- Job: the fixed mark against which a tilting machine table's angle is read. The reading must be good to 5 minutes of arc.
- Scale: a bright steel ring, 184 mm across, turns about the horizontal tilt axis. Its rim carries half-degree marks. They start 14 mm off the housing's flat face and run towards it; the shortest is 6.5 mm long.
- Mounting: on that housing face, in front of the axis and level with it.
- Room: up to 14 mm off the face. A 20 mm bolt passes 104 mm from the axis, 15.5° below horizontal.
- The zero must be adjustable at assembly.
- No load except a brush or rag. Coolant, oil and steel chips reach it.
- Quantity: 300 a year.

Half-degree marks alone are too coarse for 5 minutes, so this part carries a vernier: 15 divisions over 7°, each 28 minutes against the ring's 30. It reads to 2 minutes. Its two end marks look alike, though, and a reading taken at the wrong one is 7° out. The upper one is zero, since the ring's degrees count downwards here, so a 0, 2 mm high, is engraved just above it before the part is blackened.

It is milled from C45 steel, tumbled and blackened, which sets it off from the bright ring. But this leaves its own marks black on black, too faint to read to 5 minutes, so white epoxy paint, which stands up to coolant, is rubbed into them and the 0 after blackening, before the part is oiled. The inner edge follows the ring at 92.4 mm radius, a gap of 0.4 mm, so the two sets of marks almost touch.

The block is 8 mm thick. That leaves 6 mm of the ring's rim in view, and even the 6.5 mm marks run right up to the vernier's face. At 20 mm wide it holds the 11 mm span of marks with the 0 above them, and stays 7.8 mm clear of the bolt.

Two M3 screws sit 102 mm from the axis, with their heads outside the marks. Their 3.4 mm holes allow 0.2 mm of shift either way, which is 0.2 / 102 rad, or about 7 minutes, for setting zero.

The part in build123d (millimetres):

```python
"""Tilt vernier. The origin is on the tilt axis, at the housing's face; x runs to the front, y up and z off the face."""

from build123d import *

PITCH = {3: 0.5, 4: 0.7, 5: 0.8, 6: 1, 8: 1.25, 10: 1.5, 12: 1.75, 20: 1, 38: 1.5}
RING_R = 92


def on(place, points):
    return [place * Pos(*point) for point in points]


def level(z, down=False):
    """The plane at height z, looking up or down."""
    return Pos(0, 0, z) * Rot(180 * down, 0, 0)


VERNIER_SIZE, VERNIER_SCREWS = (107, 20, 8), [(102, -5), (102, 5)]


class Holes:
    """Like holes. The z of each place points out of the metal."""
    def __init__(self, places, d, depth, kind="drill", counterbore=None, countersink=None):  # or tap, ream, bore
        self.places, self.d, self.depth = places, d, depth
        self.kind, self.counterbore, self.countersink = kind, counterbore, countersink

    @property
    def core(self):
        """Diameter and depth of the hole under a thread."""
        return round(self.d - PITCH[self.d], 1), self.depth + 3 * PITCH[self.d]

    @property
    def seats(self):
        """Where the screws' heads bear."""
        return [place * Pos(0, 0, -self.counterbore[1] if self.counterbore else 0) for place in self.places]


VERNIER_HOLES = {"screws": Holes(on(level(VERNIER_SIZE[2]), VERNIER_SCREWS), 3.4, VERNIER_SIZE[2] + 1)}
VERNIER_TICKS = [(3.5 - 7 * k / 15, RING_R, RING_R + (5 if k % 5 == 0 else 3.5)) for k in range(16)]  # 2 minutes
ZERO_AT, ZERO_SIZE, ZERO_LINE, ZERO_DEPTH = (94.5, 7.6), (2, 1.4), 0.4, 0.2  # a 0 above the upper end mark; white paint fills it and the marks after blackening


def outline(points, plane=Plane.XY):
    """A face through (u, v) or (u, v, corner radius)."""
    with BuildSketch(plane) as sketch:
        with BuildLine():
            Polyline([p[:2] for p in points], close=True)
        make_face()
        for u, v, *radius in points:
            if radius and radius[0]:
                fillet(sketch.vertices().sort_by_distance((u, v))[0], radius[0])
    return sketch.sketch


def drill(table):
    for holes in table.values():
        steps = [(holes.d, holes.depth), holes.counterbore, holes.core if holes.kind == "tap" else None]
        with Locations(*[place * Pos(0, 0, 1) for place in holes.places]):
            for d, depth in filter(None, steps):
                Cylinder(d / 2, depth + 1, align=(Align.CENTER, Align.CENTER, Align.MAX), mode=Mode.SUBTRACT)
        if holes.countersink:
            with Locations(*holes.places):
                CounterSinkHole(holes.d / 2, holes.countersink / 2, holes.depth, 90)


def face_ticks(z, ticks, depth=0.2):
    vee = outline([(0, z - depth), (-1, z + 1 - depth), (1, z + 1 - depth)], Plane.YZ).face()
    add([Rot(0, 0, angle) * Solid.extrude(Pos(near, 0) * vee, (far - near, 0, 0)) for angle, near, far in ticks], mode=Mode.SUBTRACT)


reach, width, height = VERNIER_SIZE
with BuildPart() as vernier:
    with BuildSketch():
        add(outline([(RING_R - 5, -width / 2), (reach, -width / 2, 3), (reach, width / 2, 3), (RING_R - 5, width / 2)]))
        Circle(RING_R + 0.4, mode=Mode.SUBTRACT)
    extrude(amount=height)
    drill(VERNIER_HOLES)
    face_ticks(height, VERNIER_TICKS)
    with BuildSketch(Plane.XY.offset(height)):
        with Locations(ZERO_AT):
            SlotOverall(*ZERO_SIZE, rotation=90)
            SlotOverall(*(size - 2 * ZERO_LINE for size in ZERO_SIZE), rotation=90, mode=Mode.SUBTRACT)
    extrude(amount=-ZERO_DEPTH, mode=Mode.SUBTRACT)

result = vernier.part
```
